If a dust bag tears in the emptying station of a robot vacuum, its dirt must not reach the blower underneath. This part guards the blower's inlet.

Datum: centre of the inlet grille, on the bag chamber's floor; x across, y in depth.
- Grille: five slots, 5.5 mm wide, within x ±19 and y ±23.
- A bag tray slides in y above the floor. Its underside is 6.8 mm up, and its skids' inner faces run at x −28.5 and x 29.5, outside the space for this part.
- Suction up to 20 kPa, for some seconds at a time.
- The air must pass with little loss while the bag is whole.
- The user takes the part out through the open front, rinses it and puts it back without tools.
- Yearly need: 60,000.

Coarse dirt has to stop while air passes freely, and the part gets rinsed, so I use open-cell foam. A flat pad without any frame can be die-cut from sheet, which needs only a cheap knife.

The pad is 47 × 90 mm. It overlaps the slots by about 4.5 mm at the sides and 22 mm at the ends, so dirt can't slip under an edge straight into the grille, even if the pad is laid in slightly off centre.

It is 4 mm thick. That leaves 2.8 mm below the tray, so air can spread over the pad and the tray doesn't drag it along. The slots are narrow enough for the foam to bridge them under suction.

Nothing fastens it: it rests on the floor, and suction holds it down when it matters. The corners have an 8 mm radius.

Sideways it needs a guide. On a bare floor, a pad 54 mm wide that is laid in more than 1.5 mm off centre can get under a skid, and the tray then drags it off the grille. So the pad is only 47 mm wide and lies between two ribs on the chamber's floor, which I ask of the bag chamber's designer: 3 mm high, from y −45 back to the rear wall at y 109. The chamber's mould core draws out to the front, so each rib tapers by 0.6° a side: it reaches from x ±23.1 to ±27.5 at the wall, and from x ±24.7 to ±25.9 at its front end. Between them the pad always overlaps the slots by at least 3.3 mm at the sides, and the ribs stay at least 1 mm clear of the skids. The pad's front edge lies flush with the ribs' front ends, so the user sees how far in it goes.

Rinsed foam holds water, and the blower draws its air through its mains motor. So the pad must be fully dry before it goes back, and the user's manual must say so.

CAD program (CadQuery, mm):

```python
"""Blower filter."""

import cadquery as cq

# lies between the guide ribs on the chamber's floor
result = cq.Workplane("XY").rect(47, 90).extrude(4).edges("|Z").fillet(8)
```
